The outer poles of a 200 A main breaker don't line up with their busbars. This conductor joins the two. The datum is the axis of the busbar's M6 stud, at the busbar's face.

- Bolt to the stud under a nut and a 14 mm conical washer.
- Enter a cable lug whose centre line lies 8 mm to one side. The lug begins 84 mm from the stud, has its screw at 96 mm and ends at 106 mm. Its opening is 18 mm wide.
- Rest in the lug on a face 3 mm lower than the busbar's. The M16 screw clamps from the front with 28 N m.
- Carry 200 A continuously.
- Stay between insulating walls, 20 mm from the stud on the lug's side and 10.8 mm on the other.
- Clear a round insulating post of 14 mm, which rises 10 mm above the busbar's face. Its centre lies 17.5 mm from the stud toward the lug's side, and 5.5 mm back, away from the lug.
- The left and right poles are mirror images.
- 40,000 a year.

A lug made for round cable grips a round bar well, while a stud wants a flat. I therefore take copper rod of 10 mm, bend it, press one end flat and tin it.

The rod has 78.5 mm², so 200 A gives 2.5 A/mm². The flat, 19.6 × 4 mm, keeps that section. It is centred on the rod, so the rod's underside lies (10 - 4) / 2 = 3 mm lower. That is just the step between busbar and lug, and no bend is needed in height.

Sideways, the rod runs over by 8 mm at a gentle 12°, with bends of 20 mm radius, and then straight into the lug. It ends at 105 mm, 1 mm past the far edge of the screw. A 6.4 mm hole takes the stud.

As the flat is symmetrical, the same piece turned over serves the other pole.

The part in build123d (millimetres):

```python
"""Outer strap. The origin is the middle of its hole, 2 mm in front of the busbar's face."""

from math import radians, tan
from build123d import *

STUD_X = 43
ROD_D, ROD_R, ROD_SLANT, ROD_NECK, STRAP_L = 10, 20, 12, 5, 113
PADDLE_W, PADDLE_T, PADDLE_L, PADDLE_BLEND, PADDLE_END, PADDLE_HOLE = 19.6, 4, 29, 12, 8, 6.4  # lug hole for a stud M6
POLE = 35
shift = STUD_X - POLE

flat = PADDLE_L - PADDLE_END
start, end = flat + PADDLE_BLEND, STRAP_L - PADDLE_END
with BuildPart() as strap:
    with BuildSketch(Plane.XZ.offset(PADDLE_END)):
        Rectangle(PADDLE_W, PADDLE_T)
    extrude(amount=-PADDLE_L)
    with BuildSketch(Plane.XZ.offset(-flat)):
        Rectangle(PADDLE_W, PADDLE_T)
    with BuildSketch(Plane.XZ.offset(-start)):
        Circle(ROD_D / 2)
    loft()
    with BuildLine():
        if shift:
            FilletPolyline((0, start), (0, start + ROD_NECK), (shift, start + ROD_NECK + shift / tan(radians(ROD_SLANT))), (shift, end), radius=ROD_R)
        else:
            Line((0, start), (0, end))
    with BuildSketch(Plane.XZ.offset(-start)):
        Circle(ROD_D / 2)
    sweep()
    Hole(PADDLE_HOLE / 2)

result = strap.part
```
